Joins a door closer's flat arm to its spindle. Heights are from the spindle's end face.
- Spindle: a 9 mm hardened square with its corners turned to 12 mm, reaching 8.7 mm down, and an M6 tapped hole in its end. A screw from above pulls the arm down.
- Arm: steel, 17 mm wide and 5 mm thick, with a 6.6 mm hole. Its underside is about 4 mm above the spindle's end, and it stays on this part for good.
- Below, a fixed nut has a recess 17.6 mm across, from 7 to 9 mm down, which may be entered but not touched.
- Torque: up to 42 Nm.
- The fitter pushes it on by hand, overhead.
- Indoors and in view; 50,000 a year.

A blind square socket in a short round body is a cold-heading job. C10C forms well, and its low carbon lets it be welded to the arm.

The body is 17 mm across, flush with the arm's edges and 0.3 mm clear of the recess all round. That leaves 2.2 mm of wall at the socket's corners. The socket is 8.4 mm deep, so the hub ends 0.6 mm above the recess floor. At 42 Nm the flats bear about 3 × 42,000 / (7.9² × 8) = 250 MPa, which relies on the cold-worked steel.

The socket measures 9.2 mm, so it still slips on after nickel plating. This costs about 3° of play. Its 3.9 mm floor rests on the spindle's end and has a 6.6 mm hole for the screw.

On top, a raised ring 14 mm across and 0.6 mm high concentrates the current for a projection weld.

CAD program (CadQuery, mm):

```python
"""Hub."""

import cadquery as cq

EDGE = 0.4
AXIS_Z = 37
SPINDLE_L = 71
SCREW_CLEAR = 6.6
ARM_W = 17
ARM_Z = 77
HUB_Z = AXIS_Z + SPINDLE_L / 2  # the socket's floor bears on the spindle's end
SOCKET, SOCKET_L, SOCKET_R = 9.2, 8.4, 0.5  # slips on as formed and plated; the springs load it one way, and the arm screw clamps it
PROJECTION_D, PROJECTION_W, PROJECTION_H = 14, 2, 0.6  # the hub's weld ring, which is drawn before the welder presses it flat
HUB_TOP = ARM_Z - HUB_Z - PROJECTION_H

body = (
    cq.Workplane("XY", origin=(0, 0, -SOCKET_L))
    .circle(ARM_W / 2)
    .extrude(SOCKET_L + HUB_TOP)
    .faces("<Z")
    .edges()
    .chamfer(EDGE)
)

projection = (
    cq.Workplane("XZ")
    .moveTo((PROJECTION_D - PROJECTION_W) / 2, HUB_TOP)
    .line(PROJECTION_W, 0)
    .line(-PROJECTION_H, PROJECTION_H)
    .line(2 * PROJECTION_H - PROJECTION_W, 0)
    .close()
    .revolve(360, (0, 0, 0), (0, 1, 0))
)

socket = (
    cq.Workplane("XY")
    .rect(SOCKET, SOCKET)
    .extrude(-SOCKET_L)
    .edges("|Z")
    .fillet(SOCKET_R)
)

hub = (
    body.union(projection)
    .cut(socket)
    .faces(">Z")
    .workplane(origin=(0, 0, 0))
    .hole(SCREW_CLEAR)
)

result = hub
```
